We need the catch that locks a drive caddy's handle shut and frees it when finger and thumb pinch it. It sits in a chamber in the handle.

Take x back from the handle's front face and y left from the chamber's right wall. The window in the face is 9 mm wide from that wall and 12.4 mm high; along its right edge the face is recessed 0.6 mm, 1 mm wide. Guide ribs on the chamber's floor and roof, 10.2 mm apart, start at x 1.6 and leave a 2 mm slot along the right wall. A snap edge in that wall, 1.0 to 1.2 mm thick, faces back at x 12.9. Free depth ends at x 18.

The frame's keeper is a plate at y 7.2 to 8.5, with an eye 5 × 5 mm from x 3.3 to 8.3. It enters from behind as the handle shuts, and must push the catch aside by itself.

Unlocking takes 10 N at most. The pinched tabs may be pulled with 30 N, and may stand 10 mm in front of the face. Life is 500 swaps; 100,000 are needed a year.

Pinching needs two tabs and a spring between them, so I make all three as one U in acetal, which bends repeatedly without setting. It is moulded with its outline along the draw and gated once, at the fixed tab, so that neither the gate's scar nor a weld line lies in the flexing part.

The legs are 1.9 mm thick and 3 mm apart. The hook overlaps the keeper by 1.1 mm. A plain 10.4 mm leg would strain 2.9 % at that travel; the bow takes part of the bend and brings it to an estimated 1 %. The tabs meet after 3 mm and stop overbending.

The hook is 3 mm high in the 5 mm eye. Its ramp lets the keeper push it aside, and its steep front face holds.

The fixed leg slides between the guide ribs and the chamber's wall, and a step stops it. A barb 2 mm high, raked so that a pull draws it in, snaps behind the handle's edge.

The model, in CadQuery:

```python
"""Latch. The handle's front face is at x = -22, the chamber's right wall at y = 24 and its mid height at z = 0."""

import cadquery as cq

DRAFT = 0.6
KEEPER_Y = 31.2
CATCH_X = -18.7
FRONT = -22
FACE_T = 1.6
BACK = FRONT + FACE_T
SCOOP = 0.6
CHAMBER_Y = (24, 38.1)
LATCH_PLAY = 0.1
LEG_T = 1.9
LEG_GAP = 3
TAB_H = 12
TAB_TIP = -28
TAB_T = 2.3
BEAD = 0.4
PADDLE_Y, PADDLE_T, PADDLE_H = 34.3, 1.6, 7.4
FIXED_Y = CHAMBER_Y[0], CHAMBER_Y[0] + LEG_T
MOVING_Y = FIXED_Y[1] + LEG_GAP, FIXED_Y[1] + LEG_GAP + LEG_T
LEG_H, TAIL_X, TAIL_LEAD, BOW_X, BARB_X, BARB, HOOK_DEEP, HOOK_H = 9.6, -15.2, (1.2, 0.7), -7.8, -9, 2, 1.1, 3
TAIL_STEP = 0.7


def drafted(points, depth):
    """The polygon, extruded up from the middle plane so that it narrows by the draft on its way."""
    return cq.Workplane("XY").polyline(points).close().extrude(depth, taper=DRAFT)


def panel(u, v):
    """The corners of the rectangle u[0]..u[1], v[0]..v[1]."""
    return [(u[0], v[0]), (u[1], v[0]), (u[1], v[1]), (u[0], v[1])]


shoulder, thumb, bend = FRONT + SCOOP, FIXED_Y[1] - TAB_T, (TAB_TIP + PADDLE_T + 0.4, MOVING_Y[1])

# The latch is symmetric about XY: the upper half is built, then mirrored

# Fixed tab with its thumb bead; it bears on the recess in the handle's face
bead = (
    cq.Sketch()
    .polygon([
        (TAB_TIP, thumb - BEAD), (TAB_TIP + 1.4, thumb - BEAD), (TAB_TIP + 3.4, thumb + BEAD),
        (TAB_TIP + 3.4, FIXED_Y[1]), (TAB_TIP, FIXED_Y[1]), (TAB_TIP, thumb - BEAD),
    ])
    .vertices("<X")
    .fillet(0.7)
    .reset()
)
fixed_tab = (
    cq.Workplane("XY")
    .placeSketch(bead)
    .extrude(TAB_H / 2, taper=DRAFT)
    .union(drafted(panel((TAB_TIP + 2, shoulder), (thumb, FIXED_Y[1])), TAB_H / 2))
)

# Moving tab with its paddle
paddle = (
    cq.Sketch()
    .polygon([
        (TAB_TIP, MOVING_Y[0]), (shoulder, MOVING_Y[0]), (shoulder, MOVING_Y[1]), bend,
        (TAB_TIP + PADDLE_T, PADDLE_Y), (TAB_TIP, PADDLE_Y), (TAB_TIP, MOVING_Y[0]),
    ])
    .vertices("<X and <Y")
    .fillet(1.5)
    .reset()
    .vertices(">Y")
    .fillet(0.7)
    .reset()
    .vertices(cq.selectors.NearestToPointSelector((bend[0], bend[1], 0)))
    .fillet(0.7)
    .reset()
)
paddle_corner = (
    cq.Workplane("YZ", origin=(TAB_TIP, 0, 0))
    .polyline([(MOVING_Y[1] + 1, TAB_H / 2), (PADDLE_Y, PADDLE_H / 2), (PADDLE_Y, TAB_H / 2)])
    .close()
    .extrude(2 * PADDLE_T)
)
moving_tab = cq.Workplane("XY").placeSketch(paddle).extrude(TAB_H / 2, taper=DRAFT).cut(paddle_corner)


def round_rim(tab):
    return (
        tab.edges()
        .filter(lambda e: e.Center().z > PADDLE_H / 2 - 0.1 and e.Center().x < shoulder - 0.1)
        .fillet(0.5)
    )


latch = round_rim(fixed_tab).union(round_rim(moving_tab))

# Tail that a lead-in guides between the handle's guide ribs and the chamber's wall, with a step that stops on the ribs' ends, and the U-spring
tail = drafted(
    [
        (shoulder - 0.3, FIXED_Y[0]), (TAIL_X, FIXED_Y[0]), (TAIL_X, FIXED_Y[1] - TAIL_LEAD[1]),
        (TAIL_X - TAIL_LEAD[0], FIXED_Y[1]), (shoulder - 0.3, FIXED_Y[1]),
    ],
    TAB_H / 2,
)
step = drafted(panel((shoulder - 0.3, BACK - LATCH_PLAY), (FIXED_Y[0], FIXED_Y[1] + TAIL_STEP)), TAB_H / 2)
bow_y = FIXED_Y[1] + LEG_GAP / 2
spring = (
    cq.Workplane("XY")
    .moveTo(FRONT, FIXED_Y[0])
    .lineTo(BOW_X, FIXED_Y[0])
    .threePointArc((BOW_X + LEG_GAP / 2 + LEG_T, bow_y), (BOW_X, MOVING_Y[1]))
    .lineTo(FRONT, MOVING_Y[1])
    .lineTo(FRONT, MOVING_Y[0])
    .lineTo(BOW_X, MOVING_Y[0])
    .threePointArc((BOW_X + LEG_GAP / 2, bow_y), (BOW_X, FIXED_Y[1]))
    .lineTo(FRONT, FIXED_Y[1])
    .close()
    .extrude(LEG_H / 2, taper=DRAFT)
)
latch = latch.union(tail.union(step)).union(spring)

# Hook for the keeper and barb for the handle, each with a ramp; the barb is raked, so that a pull draws it in
hook, root, tip = CATCH_X + 0.05, MOVING_Y[1] - 0.2, KEEPER_Y + HOOK_DEEP
keeper_hook = (
    cq.Workplane("XY")
    .polyline([(hook, root), (hook + 4.8, root), (hook + 0.8, tip), (hook + 0.2, tip), (hook, KEEPER_Y)])
    .close()
    .extrude(HOOK_H / 2)
)
root, tip = FIXED_Y[0] + 0.4, FIXED_Y[0] - BARB
barb = (
    cq.Workplane("XY")
    .polyline([(BARB_X + 0.1, root), (BARB_X, tip), (BARB_X + 0.5, tip), (BARB_X + 2.5, root)])
    .close()
    .extrude(HOOK_H / 2)
)
latch = latch.union(keeper_hook).union(barb)

result = latch.union(latch.mirror("XY"))
```
